Side brush, connecting part: it joins three bristle tufts to a polypropylene hub and sweeps dirt from room edges toward the middle. Heights are from the floor, radii from the hub's upright axis.

The hub is 14 mm across and stands from 4.8 to 11.7 mm. The robot's belly is at 10 mm, with a 15.5 mm hole for the hub. The nylon tufts are 50 mm long, with a section of 3 by 1.4 mm, set 120° apart; their tips must sweep the floor at a radius of 82 mm.

It turns at 180 rpm. When it catches on a chair leg the drive gives up to 0.15 N m. The tufts must not pull out, and skirting boards must not be scratched. There are two brushes per robot: 100,000 a year.

A rigid arm would knock against chair legs, so the arms are TPE, moulded round the hub and the tufts' roots in one shot. A snag puts 0.15 / 0.082 = 1.8 N on a tip, and the arm can bend away.

A collar of 21 mm diameter grips the hub and ends at 9.2 mm, 0.8 mm under the belly. Three sleeves, 6 mm wide, run out from it to a radius of 43 mm. Each holds the last 10 mm of its tuft, with about 0.9 mm of TPE above and below and 1.5 mm at the sides.

Level sleeves would leave the bristles 7 mm above the floor. Beyond a radius of 28 mm they therefore dip by 12°. A straight tuft would then end 54 × tan 12° − 7.2 = 4.3 mm below the floor, so the real one bends and stays pressed on it. The mould's parting follows the dip.

The part in CadQuery (millimetres):

```python
"""Brush arms."""

import math
import cadquery as cq

SLEEVE_R = 43
BRUSH_Z = 7.2
KNEE_R = 28
SLEEVE_DIP = 12
HUB_Z = (4.8, 6.9, 8.7, 11.7)  # underside, screw seat, floor of the square and top


def rise(run, angle):
    return run * math.tan(math.radians(angle))


def sleeve_z(r):
    """The height of a sleeve's middle."""
    return BRUSH_Z - rise(max(r - KNEE_R, 0), SLEEVE_DIP)


def section(r, half):
    corners = [(3, 0), (2.3, half), (-2.3, half), (-3, 0), (-2.3, -half), (2.3, -half)]
    return cq.Wire.makePolygon([cq.Vector(r, y, sleeve_z(r) + z) for y, z in corners], close=True)


# Sleeve with a flat slot for the tuft
middle = [(r, sleeve_z(r)) for r in (SLEEVE_R - 10, SLEEVE_R + 2)]
tuft = (
    cq.Workplane("XZ")
    .polyline([(r, z + 0.7) for r, z in middle] + [(r, z - 0.7) for r, z in middle[::-1]])
    .close()
    .extrude(1.5, both=True)
)
sleeve = cq.Solid.makeLoft([section(8, 1.8), section(KNEE_R, 1.8), section(SLEEVE_R, 1.6)], True)
arm = cq.Workplane(obj=sleeve).cut(tuft)

# Collar, bored to the shape of the hub
under, top = HUB_Z[0], HUB_Z[-1]
bore_top = 7.05 - 0.1 * 2 / (top - BRUSH_Z)
part = (
    cq.Workplane("YZ")
    .polyline([
        (7, under + 0.6),
        (7.2, under + 0.6),
        (10.5, BRUSH_Z),
        (9.8, BRUSH_Z + 2),
        (bore_top, BRUSH_Z + 2),
        (7.05, BRUSH_Z),
    ])
    .close()
    .revolve(360, (0, 0, 0), (0, 1, 0))
)
for a in (0, 120, 240):
    part = part.union(arm.rotate((0, 0, 0), (0, 0, 1), a))

result = part
```
